- Weatherproof housing and sunshade of a zoom camera, which tilts with it. 4 kg in all.
- Datum: the lens axis, with z forward from the tilt axis.
- Tilt hub on one side, at x = 66: a 56 mm flange and its 36 mm spigot, centred at y = −6, with M4 screws ±10 up and ±20 along.
- The camera, 56 wide and up to y = 30, slides in from the rear on a sled 95 wide and 3.04 thick, with its top at y = −32. The lens ends at z = 114.
- A window plate, 126 × 130 × 10 with an edge seal, rests at z = 118. A rear cap closes z = −112. Each has M4 screws at (±52, 23) and (±45, −42).
- A lamp rail sits on top, with M4 screws at z = −14 and 2.
- A second housing, also 150 a year, takes the same plate, cap and sled.
- 150 a year.

Everything slides in along one axis, so the housing is a length of 6063 extrusion, and a shared section makes 300 pieces a year from one die. The section brings its own fittings: four ribs for the end screws, and two tracks that hold the sled's edges with 0.3 mm of play.

The wall is 4 mm, thickened to 8 at the hub and under the lamp rail, so M4 threads get two diameters of depth. The 4 kg hang 66 mm from the hub. This gives 39 × 0.066 = 2.6 N m, or 65 N a screw.

The side is flat only up to y = 6, where the roof's curve begins, but the hub's flange reaches y = 22. It stands off by 0.3 mm at the top of the spigot's hole and by 2.2 mm at its rim, so a thin film of sealant doesn't make this joint weatherproof. Spigot and flange are therefore bedded in neutral-cure silicone, which fills the wedge and doesn't attack aluminium. The screws are tightened while it is wet, so the hub still seats on the flat. A hub that has been off is cleaned and bedded afresh.

From z = 118 forward the inside is milled out to a 2.8 mm wall, which leaves a ledge for the window plate. Ahead of the plate the mouth is 0.6 mm wider with a chamfer, so the seal slides in uncut.

The front is sawn at 10°. The roof then stands about 31 mm past the plate and the lower lip about 7, which shades the glass.

The part in CadQuery (millimetres):

```python
"""Zoom tube."""

import math
import cadquery as cq

MID = 3.04
PITCH = {3: 0.5, 4: 0.7, 5: 0.8, 6: 1, 8: 1.25, 12: 1.5, 16: 1.5, 24: 1.5}  # holes from M12 up take glands, sockets and plugs
MILL_R = 8
TILT_HUB_PILOT = 36
TILT_HUB_SCREWS = [(x, y) for x in (-20, 20) for y in (-10, 10)]
LENS_RISE = 6
TUBE_X, TUBE_TOP, TUBE_R, TUBE_KNEE, TUBE_KEEL, TUBE_LOW, TUBE_WALL = 66, 66, 60, -31, 38, -70, 4
TUBE_REAR, VISOR_Z, VISOR_ANGLE, VISOR_WALL = -112, 147, 10, 2.8
TUBE_SCREWS = [(s * x, y) for x, y in ((52, 23), (45, -42)) for s in (-1, 1)]
FACE_Z = 128
FACE_T = 10
SLED_Y = -32
SLED_W = 95
TRACK_X, TRACK_WALL, TRACK_PLAY = 43, 3, 0.3  # grooves of the extrusion in which both edges of the sled run
MOUTH_RELIEF = 0.6  # the visor is wider by this ahead of the front plate, so that the O-ring meets only a chamfer
RAIL_TUBE_Z = (-14, 2)


def inset(points, by):
    """A closed polyline moved to its left, with mitred corners."""
    ends = zip(points, points[1:] + points[:1])
    lefts = [cq.Vector(a[1] - b[1], b[0] - a[0]).normalized() for a, b in ends]
    moves = [(m + n) * (by / (1 + m.dot(n))) for m, n in zip(lefts[-1:] + lefts[:-1], lefts)]
    return [(p[0] + m.x, p[1] + m.y) for p, m in zip(points, moves)]


def blind_taps(points, z, d, depth, way):
    """Tapped holes along z, with way 1 upward and -1 downward."""
    places = cq.Workplane("XY", origin=(0, 0, z)).pushPoints(points)
    thread = places.circle(d / 2).extrude(way * depth)
    drill = places.circle((d - PITCH[d]) / 2).extrude(way * (depth + 2 * PITCH[d]))
    return thread.union(drill)


HUB_SCREWS = [(y, x) for x, y in TILT_HUB_SCREWS]


def tube_prism(start, end, by=0, corner=4):
    """The housings' section, that far inside their skin."""
    corners = inset([(TUBE_KEEL, TUBE_LOW), (TUBE_X, TUBE_KNEE), (TUBE_X, TUBE_TOP), (-TUBE_X, TUBE_TOP), (-TUBE_X, TUBE_KNEE), (-TUBE_KEEL, TUBE_LOW)], by)
    return (
        cq.Workplane("XY", origin=(0, 0, start))
        .polyline(corners)
        .close()
        .extrude(end - start)
        .edges("|Z and (not >Y)")
        .fillet(corner)
        .edges("|Z and >Y")
        .fillet(TUBE_R - by)
    )


TUBE_PAD = 8  # wall at the hub's seat and under the lamp
FRONT = VISOR_Z + 20
LENGTH = FRONT - TUBE_REAR


def tube_room():
    rear = cq.Workplane("XY", origin=(0, 0, TUBE_REAR))
    side_pads = (
        rear.pushPoints([(-TUBE_X, -LENS_RISE - 2), (TUBE_X, -LENS_RISE - 2)])
        .rect(2 * TUBE_PAD, 34)
        .extrude(LENGTH)
        .edges("|Z")
        .fillet(2)
    )
    top_pad = rear.center(0, TUBE_TOP).rect(12, 2 * TUBE_PAD).extrude(LENGTH).edges("|Z").fillet(2)
    room = tube_prism(TUBE_REAR, FRONT, TUBE_WALL, 3).cut(side_pads).cut(top_pad)
    for x, y in TUBE_SCREWS:  # screw ports
        angle = math.atan2(y, x)
        port = (
            cq.Workplane("XY", origin=(x + 6 * math.cos(angle), y + 6 * math.sin(angle), TUBE_REAR))
            .slot2D(12 + 9, 9, math.degrees(angle))
            .extrude(LENGTH)
        )
        room = room.cut(port)
    return room


def sled_tracks():
    """The sled's two tracks, which stand on the lower screw ports."""
    back, low, high = SLED_W / 2 + TRACK_PLAY, SLED_Y - MID, SLED_Y + TRACK_PLAY
    root = TUBE_SCREWS[-1][1] - TRACK_WALL
    # a third number at a corner is its radius
    corners = [(TRACK_X, root), (back + TRACK_WALL, root), (back + TRACK_WALL, high + TRACK_WALL, 2), (TRACK_X, high + TRACK_WALL, 1), (TRACK_X, high, 0.5), (back, high), (back, low), (TRACK_X, low, 0.5)]
    track = (
        cq.Workplane("XY", origin=(0, 0, TUBE_REAR))
        .polyline([p[:2] for p in corners])
        .close()
        .extrude(LENGTH)
    )
    for x, y, *radius in corners:
        if radius:
            middle = (x, y, TUBE_REAR + LENGTH / 2)
            track = track.edges(cq.selectors.NearestToPointSelector(middle)).fillet(radius[0])
    return track.union(track.mirror("YZ"))


FACE_SEAT = FACE_Z - FACE_T


def make_zoom_tube():
    mouth = (
        tube_prism(FACE_Z - MOUTH_RELIEF, FRONT, VISOR_WALL - MOUTH_RELIEF, MILL_R + MOUTH_RELIEF)
        .faces("<Z")
        .edges()
        .chamfer(2 * MOUTH_RELIEF)
    )
    visor_cut = (
        cq.Workplane("XY")
        .box(200, 200, 60, centered=(True, True, False))
        .rotate((0, 0, 0), (1, 0, 0), VISOR_ANGLE)
        .translate((0, 0, VISOR_Z))
    )
    tube = (
        tube_prism(TUBE_REAR, FRONT)
        .cut(tube_room())
        .union(sled_tracks())
        .cut(visor_cut)
        .cut(tube_prism(FACE_SEAT, FRONT, VISOR_WALL, MILL_R))
        .cut(mouth)
        .cut(blind_taps(TUBE_SCREWS, FACE_SEAT, 4, 12, -1))
        .cut(blind_taps(TUBE_SCREWS, TUBE_REAR, 4, 12, 1))
    )

    # Seat of the tilt hub
    hub_seat = cq.Workplane("YZ", origin=(TUBE_X, -LENS_RISE, 0))
    tube = tube.cut(hub_seat.circle(TILT_HUB_PILOT / 2).extrude(-TUBE_PAD))  # the hub is bedded in silicone, which fills the wedge over the curve and isn't drawn
    tube = tube.cut(hub_seat.pushPoints(HUB_SCREWS).circle(4 / 2).extrude(-TUBE_PAD))

    rail_screws = (
        cq.Workplane("XZ", origin=(0, TUBE_TOP, 0))
        .pushPoints([(0, z) for z in RAIL_TUBE_Z])
        .circle(4 / 2)
        .extrude(TUBE_PAD)
    )
    return tube.cut(rail_screws)


result = make_zoom_tube()
```
